Please design the piece that draws a levelling ball down into its bowl, on a tripod head. Measure from the ball's centre, with z up.

- The bowl's underside is a sphere of 43 mm radius with a round opening 36 mm across at the bottom.
- An M10 stud hangs from the ball through that opening.
- Below your piece, a needle thrust bearing 24 mm across bears upward at z = -52, and a hand lever on the stud tightens against it.
- Round your piece stands the tripod's crown, with an upright bore 62 mm across that reaches down to z = -59.

The pull reaches 7.9 kN. The ball must level by 5 degrees each way, and your piece travels round the bowl with the stud. Rain gets in. 100 a year.

Everything here is round about the stud, so the cup is turned from 6061-T6 bar and anodised.

Its top is hollowed to the bowl's own 43 mm radius, so it slides round the underside and still seats fully. At 50 mm diameter, cut flat at z = -36, the hollow reaches 23.5 mm from the axis. The ring between that and the opening's 18 mm radius carries 7.9 kN at about 11 MPa.

The hollow's edge lies 33 degrees from the axis and the opening's edge 25, so the cup covers the opening all round up to 8 degrees of levelling. Five are asked. At five, the cup's widest lower edge, 25 mm out at z = -47, swings to 29 mm from the axis of the crown's bore, 2 mm clear of its wall; it would touch at about 7.6 degrees.

Round the stud, 9 mm of metal remains above the bearing, which presses on it with about 22 MPa. The stud passes through an 11 mm hole. A 5 mm chamfer takes off the lower corner.

CAD program (CadQuery, mm):

```python
"""Bowl cup."""

import cadquery as cq

CLEAR = {2: 2.4, 3: 3.4, 4: 4.5, 5: 5.5, 6: 6.6, 8: 9, 10: 11}
BALL_R = 37.5
BOWL_WALL = 5.5
CUP_D = 50
CUP_FOOT = -52

cup = (
    cq.Workplane("XY", origin=(0, 0, CUP_FOOT))
    .circle(CUP_D / 2)
    .extrude(1.5 - BALL_R - CUP_FOOT)
    .faces("<Z")
    .chamfer(5)
    .cut(cq.Workplane("XY").sphere(BALL_R + BOWL_WALL))
    .faces("<Z")
    .workplane(origin=(0, 0, CUP_FOOT))
    .hole(CLEAR[10])
)

result = cup
```
